Between a floating brush deck and the dust box of a floor robot we need a partition that keeps dust from the electronics and stops the deck's upward travel. Datum: the robot's centre and the floor; y is negative toward the front.

- Supports, all at z 48.5: the top of a wall along y 4.4 to 6.7, and two posts at (52, −64) and (−78, −64), cored for thread-forming screws 2.2.
- The box's underside is at z 51.5. At its front a wall of the top shell, along y −24 to −22, ends at z 51.2.
- Space to cover: x −90 to 96, y −57 to 4.
- A rubber bellows passes through, 89.3 × 21.3 mm, centred at (0, −8). It moves up to 2 mm forward.
- A lug of the deck rises to z 50 within x 72 to 86, y −47 to −38.
- Two ribs of the deck strike from below at (±50, −44). If the robot rests on the deck, each pushes with 23 N.
- Dry dust, some dripping water. 300,000 a year.

This is a flat plate with openings, injection moulded in ABS. It is 2.5 mm thick, which leaves 0.5 mm under the box.

It measures 193 × 64 mm. The rear edge lies on the wall, and two ears at the front reach the posts, each with one screw. The top shell's wall keeps the plate from lifting, so no screws are needed there.

The opening for the bellows is 90.8 × 25.8 mm. It clears the folds by about 0.6 mm behind and 4 mm ahead, where they move. A second opening, 17 × 11 mm, lets the lug come up 1.5 mm into the plate; without it the lug would strike before the ribs do. This opening lies ahead of the top shell's wall, and without a roof it would let dust through to the electronics. The roof is 20 × 14 mm and 1.5 mm thick, moulded on the top face from z 51 to 52.5; that leaves 1 mm over the lug.

The ribs push 20 mm behind the posts, and the top shell's wall holds the plate 21 mm further back. 23 × 20 × 21 / 41 = 236 N mm on some 40 mm of width is about 6 MPa. The 8 mm ears see 14 N on 6.6 mm, or 11 MPa. ABS bears both without ribs.

CAD program (CadQuery, mm):

```python
"""Deck plate. Lies over the brush deck as the front of the bay's floor, and keeps dust from the boards. Its underside is drawn on z = 0, and lies 48.5 above the floor that the robot drives on."""

import cadquery as cq

WALL = 2.5
CLEAR = 2.4
DECK_LEFT = 81.5
DECK_END = -89
CASE_EARS = [(-41, 42), (-6.8, 14)]  # y and z of the screws that hold the gear case on the deck
THROAT_HALF = 40
THROAT_FRONT = -14
THROAT_BACK = -2
HOOD_PLATE_SCREWS = [(52, -64), (-78, -64)]
OPENING = (DECK_END - 1.5, 97.5, -57.4, 2)
BOX_HALF = 93.9
BOX_STEP = 7.5
BAY_HALF = BOX_HALF + 1.2
BAY_FRONT = BOX_STEP - 0.8


def box(x0, x1, y0, y1, r, z0, z1):
    return (
        cq.Workplane("XY", origin=((x0 + x1) / 2, (y0 + y1) / 2, z0))
        .rect(x1 - x0, y1 - y0)
        .extrude(z1 - z0)
        .edges("|Z")
        .fillet(r)
    )


def pad(x, y, w, h, r, z0, z1):
    return box(x - w / 2, x + w / 2, y - h / 2, y + h / 2, r, z0, z1)


ear_y = CASE_EARS[0][0] - 2
tabs = (
    cq.Workplane("XY")
    .pushPoints([(x, y + 3) for x, y in HOOD_PLATE_SCREWS])
    .slot2D(14, 8, 90)
    .extrude(WALL)
)
screw_holes = cq.Workplane("XY").pushPoints(HOOD_PLATE_SCREWS).circle(CLEAR / 2).extrude(WALL)

plate = (
    box(-BAY_HALF - 1.5, BAY_HALF + 1.5, OPENING[2], BAY_FRONT, 2, 0, WALL)
    .union(tabs)
    .cut(box(-THROAT_HALF - 5.4, THROAT_HALF + 5.4, THROAT_FRONT - 8.6, THROAT_BACK + 5.2, 6, 0, WALL))
    .cut(pad(DECK_LEFT - 2.5, ear_y, 17, 11, 2, 0, WALL))
    .union(pad(DECK_LEFT - 2.5, ear_y, 20, 14, 3.5, WALL, WALL + 1.5))  # roof over the deck's lug, against dust
    .cut(screw_holes)
)

result = plate
```
